In a benchtop pipetting robot, an arm travels 320 mm along a rail. This bracket rides on the arm's saddle and carries the moving end of the cable chain. 100 a year.

Datum: the lower of two M4 threads in the saddle's flat rear face. X runs along the rail, Y to the rear, Z up.

- Second M4 thread at Z 16. The saddle ends at Z 24.
- The chain's end bracket hangs from a level face at Z 94.5, by two M3 screws at X 2 and 10, Y -18.
- The cables leave the chain at X -4, toward -X, and must be tied down just beyond it.
- The axis runs with 15 N in all; take this as the chain's greatest drag along X.
- Room: X ±30; Y from -29 (cabinet front) to 16 (wall); Z up to 112. The shelf under the chain fills Y -29 to -8 at Z 42 to 43.5.
- Wiped with 70% ethanol.

The chain end sits 70 mm above the saddle and 18 mm in front of its rear face, with a shelf in between. One strip with one bend gets there: it rises behind the shelf, then turns forward over it.

I cut it from 1.5 mm stainless 304 by laser and fold it. Bare stainless stands ethanol, so it only needs tumbling. The inner bend radius is one thickness, and all holes lie clear of the bend.

The strip is 36 mm wide. Drag of 15 N acts about 19 mm in front of the upright and twists it: 3 x 15 x 18.75 / (36 x 1.5²) = 10 MPa, which is little for this steel. The upright overlaps the saddle by 32 mm, enough for both M4 screws. The top leg ends 3 mm short of the cabinet front.

Beside the two chain holes are two more, 7 mm apart. A cable tie threads through them and holds the bundle against the underside, so the chain's movement does not pull on the wires beyond.

CAD program (build123d, mm):

```python
"""Mast. Carries the moving end of the X cable chain.

Drawn in the robot's coordinates: the brief's datum lies at (-126, 284, 346), with the axes the same way round.
"""

from build123d import *

WAY = {"+X": (1, 0, 0), "-X": (-1, 0, 0), "+Y": (0, 1, 0), "-Y": (0, -1, 0), "+Z": (0, 0, 1), "-Z": (0, 0, -1)}
CLEAR = {2.5: 2.9, 3: 3.4, 4: 4.5, 5: 5.5, 6: 6.6}  # ISO 273 clearance holes


def grid(firsts, seconds):
    return [(a, b) for a in firsts for b in seconds]


def on(side, level, spots):
    """Places on a face that looks toward side; each spot gives the two other coordinates."""
    k = "XYZ".index(side[1])
    x, y, z = WAY[side]
    return [Plane((*s[:k], level, *s[k:]), x_dir=(abs(z) - y, x, 0), z_dir=(x, y, z)).location for s in spots]


THIN = 1.5
BOX_Y = 255
BOX_Z = 388
SADDLE_Y = (276, 284)
MAST_SCREWS = grid([-126], (346, 362))
CHAIN_H = 14
CHAIN_HOLES = grid((6, 14), [0])
X_CHAIN = (22, 266, BOX_Z + THIN)
X_RUNS, Y_RUNS = (26, 18, 178), (144, 25, 102)  # lower run, bend radius, upper run
X_CHAIN_END, Y_CHAIN_END = [(lower - upper, 0, 2 * radius + CHAIN_H + 1) for lower, radius, upper in (X_RUNS, Y_RUNS)]
X_BRIDGE = (X_CHAIN[0] + X_CHAIN_END[0] - 7, X_CHAIN[1])


def moved(spots, *middles):
    return [(m[0] + a, m[1] + b) for m in middles for a, b in spots]


def drill(places, d, depth=None):
    with Locations(places):
        Hole(d / 2, depth)


def folded(plane, corners, t, width):
    """Sheet folded along a middle line, with an inner radius of one thickness."""
    with BuildPart() as p:
        with BuildSketch(plane):
            with BuildLine():
                FilletPolyline(*corners, radius=1.5 * t)
            trace(line_width=t)
        extrude(amount=width / 2, both=True)
    return p.part


y, z = SADDLE_Y[1] + THIN / 2, X_CHAIN[2] + X_CHAIN_END[2] + THIN / 2
with BuildPart() as p:
    add(folded(Plane.YZ.offset(MAST_SCREWS[0][0]), [(y, 338), (y, z), (BOX_Y + 3, z)], THIN, 36))
    drill(on("-Y", SADDLE_Y[1], MAST_SCREWS), CLEAR[4])
    drill(on("+Z", z, moved(moved(CHAIN_HOLES, X_CHAIN), X_CHAIN_END)), CLEAR[3])
    drill(on("+Z", z, moved([(0, -3.5), (0, 3.5)], X_BRIDGE)), CLEAR[3])

result = p.part
```
